Design the piece that joins an imaging sonar to the tilting drive of an underwater vehicle. Sizes in mm from the tilt axis at the middle of the drive, x forward, y to port.
- The drive has a flat top from x 0 to 25, out to y ±80, with M5 threads 10 deep at x 5 and 19, y ±72.
- The sonar sits on top and weighs 0.97 kg, its mass roughly above x 0. Its base has M5 threads 10 deep at x -60 and -42, y ±40.
- Fixed cheeks stand at y ±86, and the part turns between them through 180 degrees.
- Leads run past and have to be tied down.
- Allow for 3 g when the vehicle is set down hard.
- Sea water, 60 a year.

Everything it joins lies in one plane, so a flat plate does it: 6061-T6, laser-cut and hard anodised.

At 3 g the sonar weighs 29 N. Its mass hangs 42 ahead of its front screws, which bends the plate with 1.2 N m. Across the two holes, 4 mm of plate then sees about 3 MPa. I keep the 4 mm for the screws: an M5 x 12 goes 8 into the sonar or the drive and can't bottom in a 10 mm thread.

The plate is 164 wide, which leaves 4 to each cheek, and it runs from x -85 to 26 to take in both hole patterns. Seven holes of 4 mm along its edges take cable ties, so the leads turn with the head.

The part in build123d (millimetres):

```python
"""Sonar plate. x and y are from the tilt axis; z = 0 is the underside, on the drive's flat top, 32 above that axis."""

import math
from build123d import *

UP = (0, 0, 1)
DOWN = (0, 0, -1)
BOTH = (1, -1)
CLEAR = {3: 3.4, 4: 4.5, 5: 5.5, 6: 6.6, 8: 9}  # ISO 273 medium
SINK = {3: 6.8, 4: 9, 5: 11.2, 6: 13.5}  # for ISO 10642 heads
TILT_PADS = (5, 19)
TILT_TOP_Y = 72
SONAR_PLATE, SONAR_SCREWS = (-85, 26, 82, 4), [(x, s * 40) for x in (-60, -42) for s in BOTH]
TIE_HOLES, TIE_HOLE_D = [(-36, 62), (-36, 69), (-36, 76), (-36, -76), (-76, 73), (-76, -73), (-56, -69)], 4


def tan(degrees):
    return math.tan(math.radians(degrees))


def hole(at, along, d, depth, **more):
    """A drilled hole; depth is that of its full diameter."""
    return {"at": Vector(at), "along": Vector(along), "d": d, "depth": depth, **more}


def clear(at, along, m, depth, sunk=False):
    return hole(at, along, CLEAR[m], depth + 1, **({"countersink": SINK[m]} if sunk else {}))


def drill(holes):
    """Takes the holes out of the part that is being built."""
    tools = []
    for h in holes:
        r, mouth = h["d"] / 2, h.get("tap", h.get("ream", h["d"])) / 2
        sink = h.get("countersink", 0) / 2
        side = [(sink, 0), (mouth, sink - mouth)] if sink else [(mouth, 0)]
        side += [(mouth, h["tap_depth"]), (r, h["tap_depth"]), (r, h["depth"])] if "tap" in h else [(mouth, h["depth"])]
        point = 0 if h.get("angle") == 180 else r / tan(59)
        section = Face(Wire.make_polygon([(x, 0, z) for x, z in [(0, 0), *side, (0, h["depth"] + point)]]))
        tools.append(Plane(h["at"], z_dir=h["along"]) * Solid.revolve(section, 360, Axis.Z))
    add(tools, mode=Mode.SUBTRACT)


SONAR_PLATE_PADS = [clear((x, s * TILT_TOP_Y, SONAR_PLATE[3]), DOWN, 5, SONAR_PLATE[3]) for x in TILT_PADS for s in BOTH]
SONAR_PLATE_HOLES = [clear((x, y, 0), UP, 5, SONAR_PLATE[3]) for x, y in SONAR_SCREWS]

back, front, half, t = SONAR_PLATE
with BuildPart() as part:
    with BuildSketch():
        with Locations(((back + front) / 2, 0)):
            RectangleRounded(front - back, 2 * half, 4)
        with Locations(TIE_HOLES):
            Circle(TIE_HOLE_D / 2, mode=Mode.SUBTRACT)
    extrude(amount=t)
    drill(SONAR_PLATE_PADS + SONAR_PLATE_HOLES)

result = part.part
```
